Two upright posts, 25 mm square and 320 mm apart between centres, carry an LED sign on a road-works cart. A cross-member is needed between them near the top, to keep them parallel and to serve as the place where people push the cart by hand. Expect 250 N forward at its middle. The sign's upper edge is 41 mm below the posts' tops, and the member has to stay between those two levels. It lives outdoors in all weathers. Ten are needed a year.

The posts' inner faces are 320 − 25 = 295 mm apart, so the bar is a 295 mm length of 25 × 25 × 2 mm S235 tube, sawn square and welded between them. Its faces line up with the posts', and 25 mm fits the 41 mm band above the sign and gives a hand something to hold.

Taken as simply supported, 250 N at the middle gives 250 × 295 / 4 = 18 N m. That is about 15 MPa. The 4 mm vent is there because both ends are welded shut, and the hot air has to get out. It is drilled in the middle of the underside, and the bar is welded in with it facing down, so that it drains too. Halfway up the rear face it would let rain stand 8.5 mm deep on bare steel, and would break a face that the push loads most, for about 17 MPa. Powder coat goes on with the cart's whole welded frame, which the posts and the bar are part of.

The model, in FreeCAD:

```python
"""Sign bar, drawn along z from one end; on the cart it lies level between the posts with x rearward and y up, so that its vent faces down."""

import FreeCAD as App
import Part
from FreeCAD import Vector

REAR = Vector(0, 1, 0)
VENT = 4
TUBE, TUBE_WALL, BORE_R = 25, 2, 1
SIGN_POST_X = 160
SIGN_BAR_L = 2 * SIGN_POST_X - TUBE


def rounded_bar(size, radius, length):
    bar = Part.makeBox(size, size, length, Vector(-size / 2, -size / 2, 0))
    corners = [e for e in bar.Edges if abs(e.CenterOfMass.z - length / 2) < 0.001]
    return bar.makeFillet(radius, corners)


outside = rounded_bar(TUBE, BORE_R + TUBE_WALL, SIGN_BAR_L)
bore = rounded_bar(TUBE - 2 * TUBE_WALL, BORE_R, SIGN_BAR_L)
tube = outside.cut(bore)

# a vent in its underside, which also drains it
vent = Part.makeCylinder(VENT / 2, TUBE / 2, Vector(0, -TUBE / 2, SIGN_POST_X - TUBE / 2), REAR)

result = tube.cut(vent)
Part.show(result)
```
